A soft lithium pouch lies under a circuit board in a toy aircraft, and this piece keeps the board's solder joints off it and also closes the battery door's two hinge hooks. Datum is the bay's centreline, with y to the rear from the hinge axis and z up from the pouch's underside: the pouch is 25 mm wide, 6 mm thick, swells by 0.5 mm and ends at y = 3; side guides end at z = 6.5, 13.25 to 14.15 mm out, from y = -57. A soft foam pad, 16 mm wide and 0.7 mm thick, is stuck on the middle of the pouch from y = -17 to -7, and the roof squeezes it so that the pouch doesn't rattle. Two more foam pads, at the pouch's front end, press it back against the closed door with 1.8 N; it weighs 15.5 g. The board's underside is at z = 8.3 on 3.4 mm bosses at (±18.3, -46.8) and (±18.3, -5.2), with joints up to 0.8 mm deep over the pouch. The 2 mm hinge pins lie at z = -3.5 in slots 15.2 to 17.8 mm out, from y = -1.1 to 2.6, open above and, below z = -1.2, also to the rear, where the pins slide in; 100,000 a year, fitted by hand without tools.

Only 1.8 mm lies between the swollen pouch and the board, so the roof is a 0.8 mm sheet, which leaves 1 mm for the joints. Over the foam pad that isn't enough: the swollen pouch leaves the pad no room, so it bows the sheet up by as much as 0.7 mm, and the 0.8 mm joints are only 0.2 mm away. So the pouch's designer is asked to leave out this 0.7 mm pad, and the roof is drawn for a pouch with a bare top. The two at the front end keep the pouch from rattling without it: with a friction of 0.3 at both ends, their 1.8 N holds 1.1 N, seven times the pouch's weight. The swollen pouch then only just reaches the sheet, which stays 0.2 mm clear of the joints. It is injection moulded in PP, tough and insulating.

It needs no fastener of its own. It rests on the side guides, and four rings slip over the board's bosses and rise to the board, which traps it when screwed down. Behind the board the sheet flares up by 20 degrees, so a pouch pushed in from the rear finds its way under.

Two fingers hang down into the hook slots behind the pins. A shorter step on each ends 0.1 mm above the pin. Together they stop the pin from moving back or up, and leave it free to turn. The fingers are drafted 0.6 degrees and point straight down, so the mould needs no slide.

The part in CadQuery (millimetres):

```python
"""Bay roof. A wall between the cell and the board's solder joints, trapped under the board; its two fingers shut the door's hooks.

The brief's datum lies at y = 38 (the hinge axis) and z = 79.9 (the pouch's underside) here.
"""

import math
import cadquery as cq

WALL = 0.9
DRAFT = 1.0  # degrees, on bosses, ribs and pins
BOSS = 3.4
CELL_W, CELL_L, CELL_T, CELL_REAR, CELL_FOOT = 25, 57, 6, 41, 79.9  # a 602555 pouch, 2 longer by its protection board
CELL_FRONT = CELL_REAR - CELL_L
BAY, SWELL = CELL_W / 2 + 0.6, 0.5
PAD_THICK = 3
PAD_SQUEEZE = 0.8
BAY_END, ROOF = CELL_FRONT - PAD_THICK + PAD_SQUEEZE, CELL_FOOT + CELL_T + SWELL
ROOF_THICK, ROOF_FLARE = 0.8, 20  # the flare at its mouth in degrees
DOOR_WIDTH = 30
HINGE_Y = 38
HINGE_Z = 76.4
PIN_D = 2
PIN_PLAY = 0.1
HOOK_IN, HOOK_OUT, FINGER_DEEP = DOOR_WIDTH / 2 + 0.2, 17.8, 1.4
BOARD_Z = 88.2
BOARD_REAR = 36
BOARD_SCREWS = [(18.3, -8.8), (18.3, 32.8), (-18.3, 32.8), (-18.3, -8.8)]


def tan(degrees):
    return math.tan(math.radians(degrees))


def post(x, y, root, tip, d, draft=DRAFT):
    """A round boss or pin along z, d across at its tip and drafted toward its root."""
    wide = d / 2 + abs(tip - root) * tan(draft)
    return cq.Solid.makeCone(wide, d / 2, abs(tip - root), cq.Vector(x, y, root), cq.Vector(0, 0, tip - root))


def rib(x0, x1, y0, y1, root, tip, draft=DRAFT):
    """A rib, pad or window along z, of these sizes at its tip and drafted toward its root."""
    grow = abs(tip - root) * tan(draft)
    wide, deep = abs(x1 - x0), abs(y1 - y0)
    return (
        cq.Workplane("XY", origin=((x0 + x1) / 2, (y0 + y1) / 2, root))
        .rect(wide + 2 * grow, deep + 2 * grow)
        .workplane(offset=tip - root)
        .rect(wide, deep)
        .loft(ruled=True)
    )


def roof_line(offset):
    """The bay roof's profile in y and z, that far above its underside: it flares behind the board."""
    knee = BOARD_REAR + 0.4
    return [(BAY_END - WALL, ROOF + offset), (knee, ROOF + offset), (CELL_REAR, ROOF + offset + (CELL_REAR - knee) * tan(ROOF_FLARE))]


seat, ring = HINGE_Y + PIN_D / 2 + PIN_PLAY, BOSS / 2 + 0.15 + ROOF_THICK
inner, outer = HOOK_IN + 0.2, HOOK_OUT - 0.2

roof = (
    cq.Workplane("YZ")
    .polyline(roof_line(0) + roof_line(ROOF_THICK)[::-1])
    .close()
    .extrude(BAY + WALL, both=True)
)

ears = (
    cq.Workplane("XY", origin=(0, 0, ROOF))
    .pushPoints([((x + math.copysign(BAY, x)) / 2, y) for x, y in BOARD_SCREWS])
    .rect(BOARD_SCREWS[0][0] - BAY, 2 * ring - 0.4)
    .extrude(ROOF_THICK)
)
arm = seat + FINGER_DEEP - BOARD_SCREWS[1][1]
arms = (
    cq.Workplane("XY", origin=(0, 0, ROOF))
    .pushPoints([(x * (inner + outer) / 2, seat + FINGER_DEEP + 0.05 - arm / 2) for x in (1, -1)])
    .rect(outer - inner + 0.4, arm)
    .extrude(ROOF_THICK)
)
roof = roof.union(ears).union(arms)

for x, y in BOARD_SCREWS:
    roof = roof.union(cq.Workplane(obj=post(x, y, ROOF, BOARD_Z, 2 * ring)))
for x in (1, -1):
    roof = roof.union(rib(x * inner, x * outer, seat, seat + FINGER_DEEP - 0.1, ROOF, HINGE_Z - PIN_D / 2 + 0.1, 0.6))
for x in (1, -1):
    roof = roof.union(rib(x * (inner + 0.7), x * (outer - 0.7), HINGE_Y - 0.7, seat + 0.5, ROOF, HINGE_Z + PIN_D / 2 + PIN_PLAY, 0.6))

result = (
    roof.copyWorkplane(cq.Workplane("XY", origin=(0, 0, BOARD_Z)))
    .pushPoints(BOARD_SCREWS)
    .hole(2 * (ring - ROOF_THICK))
)
```
